Please close the back of a robot's elbow housing. Behind the opening sits the connector frame where the arm's cables divide, and a fitter must be able to get at it.

Datum is the housing's milled rear face, seen from behind, with the origin on the forearm's axis, x to the right and y up. The face has a softly squared outline from x = −126 to 96 and y = −109 to 139. It has M6 threads at (−88, 102), (60, 102), (66, −68) and (−92, −70). The connector frame is 102 × 50 mm, centred at (−22, 20), and stands 15 mm out of the face. A foam gasket, 2 mm thick, runs round the rim, with an ear 38 mm across round each screw against rain, and wants 30% squeeze.

It is outdoors, in rain and salt, and gets knocked now and then. It carries no load, but its weight rides on the arm. 40 a year.

This is a light shell in small numbers, so I sinter it in PA12 and paint it. No mould is needed, and the shape is free to follow the housing's outline. The wall is 4 mm over most of the shell, and up to 6 mm round the dome. The shell runs back 160 mm and ends in a dome, which leaves the connector frame far more room than its 15 mm. 105 to 120 mm behind the face the shell steps in steeply. A room set in 4 mm across the axis alone would leave under 2 mm of wall there at the bottom and the sides, measured square to the skin, which is too thin to be knocked. So the room inside has its step 3 mm nearer the face than the skin has, and at least 4 mm is left.

Four pillars, 38 mm across, hold the screws. At that size they merge into the wall, which stiffens them, and they stay clear of the connectors. A 16 mm well runs down each pillar, so a long driver reaches the M6 head and its washer on a floor 8 mm thick. Four screws open the whole back.

Under each screw a 12 mm collar stands on the metal, while the rim stops 1.4 mm above it. The collars take the clamping force and set the gasket's squeeze at 30%. They are plastic, so the screws get only 1.5 N m, and thread-locking compound to keep them there. That puts about 1.25 kN on each collar, or 16 MPa over its 79 mm². The 10 N m usual for M6 would put 105 MPa on it and crush it.

The model, in FreeCAD:

```python
"""Rear cover, drawn in its place on the robot: x forward, y to the robot's left, z up, with the origin on the elbow's axis.

The brief's datum lies at (-135, 0, 175). Its x points to -y here, and its y to z; the cover runs back toward -x.
"""

import math
import FreeCAD as App
import Part
from FreeCAD import Vector

ELBOW_UP = 175
CLEAR = {3: 3.4, 4: 4.5, 5: 5.5, 6: 6.6, 8: 9, 10: 11, 12: 13.5, 16: 17.5, 20: 22}

THIN_GASKET_FITTED = 1.4
LEVEL = App.Placement(Vector(), App.Rotation(Vector(1, 0, 0), 90))  # rows are x, z0, z1, -y1, -y0
HOUSE_BACK = -135
HOOD_SCREWS = [(-88, 102), (60, 102), (66, -68), (-92, -70)]
HOOD = [(-295, 105, 338, -90, 62, 3.5, 0), (-240, 82, 336, -110, 80, 3.5, 0), (-190, 71, 324, -121, 91, 3.5, 0), (HOUSE_BACK, 66, 314, -126, 96, 3.5, 0)]
HOOD_ROOM = [(-295, 105, 337, -90, 62, 3.5, 0), (-237, 82, 335, -110, 80, 3.5, 0)]  # the room's step lies 3 mm nearer the face than the skin's, which leaves 4 mm square to the skin
HOOD_FACE = App.Placement(Vector(HOUSE_BACK, 0, ELBOW_UP), App.Rotation(Vector(0, -1, 0), Vector(0, 0, 1), Vector(-1, 0, 0), "ZXY"))
HOOD_WALL, HOOD_BOSS = 4, 38
COLLARS = {5: 10, 6: 12}  # round a cover's screws: they bear on the casting when the gasket is squeezed by 30%


def pins(diameter, z0, z1, at, spots=((0, 0),)):
    """Cylinders from z0 to z1 along the placement's z, one at each spot."""
    solids = []
    for u, v in spots:
        # the seam points to the hood's corner, where a boss runs into the wall
        turn = math.degrees(math.atan2(math.copysign(1, v), math.copysign(1, u)))
        solid = Part.makeCylinder(diameter / 2, z1 - z0)
        solid.Placement = at * App.Placement(Vector(u, v, z0), App.Rotation(Vector(0, 0, 1), turn))
        solids.append(solid)
    return solids


def spline(points, start, end):
    """The cubic spline through points at parameters 0, 1, 2..., with the given derivatives at its ends."""
    last = len(points) - 1
    factors, parts = [0], [start]
    for i in range(1, last):
        factors.append(1 / (4 - factors[-1]))
        parts.append(((points[i + 1] - points[i - 1]) * 3 - parts[-1]) * factors[-1])
    slopes = [end]
    for i in range(last - 1, -1, -1):
        slopes = [parts[i] - slopes[0] * factors[i]] + slopes
    poles = [points[0], points[0] + start * (1 / 3)]
    for i in range(1, last):
        poles.append(points[i] * 2 - points[i + 1] + (slopes[i] * 2 + slopes[i + 1]) * (1 / 3))
    poles += [points[-1] - end * (1 / 3), points[-1]]
    curve = Part.BSplineCurve()
    curve.buildFromPolesMultsKnots(poles, [4] + [1] * (last - 1) + [4], [float(i) for i in range(last + 1)], False, 3)
    return curve


def section(x, y0, y1, z0, z1, n, mid, slope):
    """The outline across X at x: n = 2 is an ellipse, 6 nearly square. Both halves lean in from mid by slope, the draft."""
    y, half, edges = (y0 + y1) / 2, (y1 - y0) / 2, []
    for high in (z1 - mid, z0 - mid):
        lean = min(slope * abs(high), 0.6 * half)
        turns = [k * math.pi / 400 for k in range(401)]
        rise = [abs(math.sin(t)) ** (2 / n) if 0 < k < 400 else 0 for k, t in enumerate(turns)]
        fine = [Vector(x, y + (half - lean * r) * math.copysign(abs(math.cos(t)) ** (2 / n), math.cos(t)), mid + high * r) for t, r in zip(turns, rise)]
        run = [0]
        for a, b in zip(fine, fine[1:]):
            run.append(run[-1] + (b - a).Length)
        points = [fine[0]]
        for k in range(1, 12):
            s = run[-1] * k / 12
            i = sum(r <= s for r in run) - 1
            points.append(fine[i] + (fine[i + 1] - fine[i]) * ((s - run[i]) / (run[i + 1] - run[i])))
        points.append(fine[-1])
        ways = [Vector(0, -lean, way * high).normalize() * (run[-1] / 12) for way in (1, -1)]
        curve = spline(points, *ways)
        if edges:
            curve.reverse()  # the second half runs back to the start
        edges.append(curve.toShape())
    return Part.Wire(edges)


def domed(row, depth):
    """Rows that close an end over that depth."""
    x, y0, y1, z0, z1, n, mid = row
    y = (y0 + y1) / 2
    return [(x + depth * (1 - math.sqrt(1 - f * f)), y + (y0 - y) * f, y + (y1 - y) * f, mid + (z0 - mid) * f, mid + (z1 - mid) * f, n, mid)
            for f in (0.12, 0.2, 0.3, 0.4, 0.5, 0.6, 0.7, 0.8, 0.87, 0.93, 0.97, 0.99, 1)]


def evened(rows):
    """Rows at even steps, on curves that pass through the given ones and never overshoot them."""
    steps = [math.hypot(b[0] - a[0], max(abs(v - u) for u, v in zip(a[1:5], b[1:5]))) for a, b in zip(rows, rows[1:])]
    rates = [[(v - u) / h for u, v in zip(a, b)] for a, b, h in zip(rows, rows[1:], steps)]
    slopes = [rates[0], *([2 * p * q / (p + q) if p * q > 0 else 0 for p, q in zip(a, b)] for a, b in zip(rates, rates[1:])), rates[-1]]
    out, count = [], min(max(2 * len(rows), 12), 36)
    for i in range(count):
        s, k = i * sum(steps) / (count - 1), 0
        while k < len(steps) - 1 and s > steps[k]:
            s, k = s - steps[k], k + 1
        t, h = s / steps[k], steps[k]
        out.append([(1 + 2 * t) * (1 - t) ** 2 * a + t * (1 - t) ** 2 * h * p + t * t * (3 - 2 * t) * b + t * t * (t - 1) * h * q
                    for a, b, p, q in zip(rows[k], rows[k + 1], slopes[k], slopes[k + 1])])
    return out


def lofted(rows, at, start, wall=0, draft=2):
    """A smooth solid through the rows, or the room inside its wall; start is the depth of the domed end."""
    rows = [(r[0], r[1] + wall, r[2] - wall, r[3] + wall, r[4] - wall, r[5], r[6]) for r in rows]
    rows = domed((rows[0][0] + wall, *rows[0][1:]), start - wall) + rows[1:]
    wires = [section(*r, math.tan(math.radians(draft))) for r in evened(rows)]
    solid = Part.makeLoft(wires, True, False, False, 8)
    solid.Placement = at
    return solid


skin = lofted(HOOD, LEVEL, start=40)
room = lofted([*HOOD_ROOM, HOOD[2], (HOUSE_BACK + 1, *HOOD[-1][1:])], LEVEL, start=43, wall=HOOD_WALL)
room = room.cut(pins(HOOD_BOSS, -2, 170, HOOD_FACE, HOOD_SCREWS))

cover = skin.cut(room)
cover = cover.cut(pins(500, -1, THIN_GASKET_FITTED, HOOD_FACE))  # room for the gasket
cover = cover.fuse(pins(COLLARS[6], 0, 4, HOOD_FACE, HOOD_SCREWS))
cover = cover.cut(pins(16, 8, 170, HOOD_FACE, HOOD_SCREWS))  # wells for the screws
cover = cover.cut(pins(CLEAR[6], 0, 8, HOOD_FACE, HOOD_SCREWS))

result = cover
Part.show(result)
```
